- Two of these screws set the tilt of a wafer grinder's chuck, which is held to microns. 100 a year.
- Heights are from the top of the iron saddle that carries the chuck's spindle. Its roof is 32 mm thick and tapped through, M24 × 1.
- The jack carries the flat underside of the spindle's flange at +19 mm, 172.5 mm from the line about which the spindle tilts.
- A fitter turns it from the side with a flat spanner, through a 100 mm round window centred at −135 mm. A rail outside covers it from −91 to −121 mm. The saddle is hollow under its roof, down to −208 mm, and open above where the spindle goes in.
- Load: about 2 kN from hold-down springs (estimate), plus up to 300 N from grinding.
- Dry and oily, under covers; set at assembly and seldom touched again.

One degree of turn lifts the flange by 1 mm / 360 = 2.8 µm. At 172.5 mm from the tilt line that is 1.6 µm over a wafer's 100 mm radius, fine enough to set by spanner.

The head has to hang where the spanner can get in, which makes the jack 162 mm long. Its hexagon, 30 mm across flats, lies from −128 to −143 mm, 7 mm below the rail's edge. I turn the jack from 30 mm hexagon bar, so the flats need no milling. It is screwed in from below, since neither shank nor head passes the thread.

The thread runs from +16 to −36 mm. It fills the whole roof and, less the 0.8 mm chamfer at its lower end, can rise another 3.2 mm before it loses any engagement.

A 12 mm tip keeps the contact near the axis, so it rubs on a small radius. Inside its chamfer it presses with 2300 N / 85 mm² = 27 MPa, little for C45. Blackening is enough in the dry.

CAD program (build123d, mm):

```python
"""Tilt jack. An M24 x 1 screw through the saddle's top, which lies at z = 0. It sets the chuck's tilt, by 1.6 microns over a wafer's radius for each degree.
Its head hangs level with the window in the saddle's side, below the rail outside, where a flat spanner reaches it."""

import math
from build123d import *

X, Y, Z = Vector(1, 0, 0), Vector(0, 1, 0), Vector(0, 0, 1)


def polar(r, angle, z=0):
    return Vector(r * math.cos(math.radians(angle)), r * math.sin(math.radians(angle)), z)


def circle_of(count, d, z, start=0):
    return [polar(d / 2, start + k * 360 / count, z) for k in range(count)]


WORK_FLANGE_Z = (-116, -96)
SADDLE_Z = (-375, -135)
TILT_D = 24
JACK_FLATS = 30
JACK_HEAD_Z = (-143, -128)
JACK_TIP = (12, 3)
JACK_THREAD_Z = -39
TILT_GAP = WORK_FLANGE_Z[0] - SADDLE_Z[1]
ADD = Mode.ADD
FRAMES = {"x": (Plane.YZ, X), "y": (Plane.XZ, Y), "z": (Plane.XY, Z)}


def outline(points):
    """A sketch through (u, v) or (u, v, corner radius)."""
    with BuildSketch() as sketch:
        Polygon(*[p[:2] for p in points], align=None)
        for radius in sorted({p[2] for p in points if len(p) > 2 and p[2]}):
            rounded = [p[:2] for p in points if p[2:] == (radius,)]
            fillet([v for v in sketch.vertices() if any(math.dist(p, (v.X, v.Y)) < 1e-5 for p in rounded)], radius)
    return sketch.sketch


def hexagon(flats):
    return [(p.X, p.Y) for p in circle_of(6, flats / math.cos(math.radians(30)), 0)]


def prism(axis, profile, ends, mode=ADD):
    """Extrudes a profile along an axis; it lies in (y, z), (x, z) or (x, y)."""
    plane, way = FRAMES[axis]
    sketch = outline(profile) if isinstance(profile, list) else profile
    extrude(Pos(way * min(ends)) * (plane * sketch), abs(ends[1] - ends[0]), dir=way, mode=mode)


def turned(profile, mode=ADD):
    """Revolves a profile of (radius, z) about z."""
    revolve(Plane.XZ * outline(profile), Axis.Z, mode=mode)


def lathed(start, outside, inside=(), edge=1, root=0):
    """A turned body from z = start, outside and inside in steps of (diameter, the z where it ends).
    Every proud edge has a chamfer: edge, or its step's third number. Hollow corners have the radius root."""
    def corners(steps):
        starts = [start] + [step[1] for step in steps]
        return [(Vector(d / 2, z), own[0] if own else edge) for (d, z1, *own), z0 in zip(steps, starts) for z in (z0, z1)]

    ring, profile = corners(outside) + corners(inside or [(0, outside[-1][1])])[::-1], []
    for (before, _), (p, size), (after, _) in zip(ring[-1:] + ring, ring, ring[1:] + ring[:1]):
        proud = p.X > 0 and (p - before).cross(after - p).Z > 0
        profile += [(p + (q - p) * min(1, size / (q - p).length), 0) for q in (before, after)] if proud else [(p, root if p.X else 0)]
    turned([(p.X, p.Y, radius) for (p, radius), (before, _) in zip(profile, profile[-1:] + profile) if p != before])


(low, neck), (tip_d, tip_l) = JACK_HEAD_Z, JACK_TIP
with BuildPart() as jack:
    lathed(low, [(TILT_D, JACK_THREAD_Z, 0.5), (TILT_D - 2, JACK_THREAD_Z + 3, 0), (TILT_D, TILT_GAP - tip_l), (tip_d, TILT_GAP)], edge=0.8)
    prism("z", hexagon(JACK_FLATS), (low, neck))

result = jack.part
```
